The front end of a jack's cylinder needs a closure that guides and seals the ram's rod. Sizes count inward from the cylinder's front face.

The cylinder has an M50 × 1.5 thread 15 mm deep, then a smooth 46 mm bore from 20 to 34 mm. Two 4 mm vents open into that bore at 31.5 mm and must stay connected to the space behind your part. The tube is 57 mm outside.

The rod is 29.92 mm, chromed, and presses sideways with up to 20 kN at full reach. The piston, 45 mm across, stops against your part at 34 mm; oil is bypassed just before. Fluid here is at reservoir pressure only. Outside there is dirt and water, and with the ram home a crosshead stands 5 mm ahead of the face. It must unscrew for new seals. Yearly need: 4,000.

The part is bearing, seal carrier and stop in one. Ductile iron runs well against chrome and needs no separate bush. It is turned from continuously cast bar and blackened.

The 30 mm bore has a main land 26 mm long. The side load gives 20 kN / (30 × 26 mm) = 26 MPa on average, modest for oiled iron, though the outer edge sees more. Behind that land come an O-ring groove for the rod and a 38 mm pocket for a wiper at the outer end.

Outside, the first 7 mm are only 42 mm across. This leaves a 2 mm gap under the vents, so oil can pass. The static O-ring's groove starts 9 mm from the inner end, in the smooth bore and clear of the vents.

The M50 thread has a relief before the flange. The flange is 4 mm thick and 55 mm across: it seats on the cylinder's face and leaves 1 mm to the crosshead. Two 4 mm holes in it take a pin spanner.

CAD program (CadQuery, mm):

```python
"""Gland. z = 0 is its inner end, 34 mm inside the cylinder's front face, and z runs outward."""

from math import radians, tan
import cadquery as cq

SIDES = (-1, 1)  # the spanner holes lie at -x and +x
POINT = tan(radians(31))  # length of a drill's point over its radius
BORE = 45
ROD_D = 30
CYLINDER_D = 57


def groove(bore, cord):
    """Root diameter and width of an O-ring groove that squeezes the cord by 18%."""
    return round(bore - 1.65 * cord, 1), round(1.35 * cord, 1)


def corners(steps):
    """(r, z) along a row of steps: (diameter, length), or (first diameter, last diameter, length) for a cone."""
    points, z = [], 0
    for *d, length in steps:
        points += [(d[0] / 2, z), (d[-1] / 2, z + length)]
        z += length
    return list(dict.fromkeys(points))


def turned(steps, bore, edge=0.5):
    """A round piece from z = 0 up, with a chamfer at each end."""
    rim = cq.selectors.RadiusNthSelector(-1)
    return (
        cq.Workplane("XZ")
        .polyline(corners(steps) + corners(bore)[::-1])
        .close()
        .revolve(360, (0, 0, 0), (0, 1, 0))
        .faces("<Z").edges(rim).chamfer(edge)
        .faces(">Z").edges(rim).chamfer(edge)
    )


def drill(d, depth):
    """A drill pointing down from z = 0; depth is that of its full diameter."""
    return (
        cq.Workplane("XZ")
        .polyline([(0, 0), (d / 2, 0), (d / 2, -depth), (0, -depth - d / 2 * POINT)])
        .close()
        .revolve(360, (0, 0, 0), (0, 1, 0))
    )


GLAND_L, GLAND_FLANGE, GLAND_BORE, GLAND_THREAD, WIPER = 38, 4, BORE + 1, 50, (38, 5)  # M50 x 1.5
GLAND_SEAL = groove(GLAND_BORE, 2.5)
GLAND_SEAL_Z, ROD_SEAL_Z = 9, 26
GLAND = ([(BORE - 3, GLAND_SEAL_Z - 2), (GLAND_BORE - 0.1, 2), GLAND_SEAL, (GLAND_BORE - 0.1, 11 - GLAND_SEAL[1]), (GLAND_THREAD - 3, GLAND_THREAD, 1.5), (GLAND_THREAD, 9.5),
          (GLAND_THREAD - 2.5, 3), (CYLINDER_D - 2, GLAND_FLANGE)],
         [(ROD_D, ROD_SEAL_Z), (ROD_D + GLAND_BORE - GLAND_SEAL[0], GLAND_SEAL[1]), (ROD_D, GLAND_L - ROD_SEAL_Z - GLAND_SEAL[1] - WIPER[1]), WIPER])

gland = turned(*GLAND)
for s in SIDES:
    gland = gland.cut(drill(4, 2.2).translate((s * 23, 0, GLAND_L)))  # for a pin spanner

result = gland
```
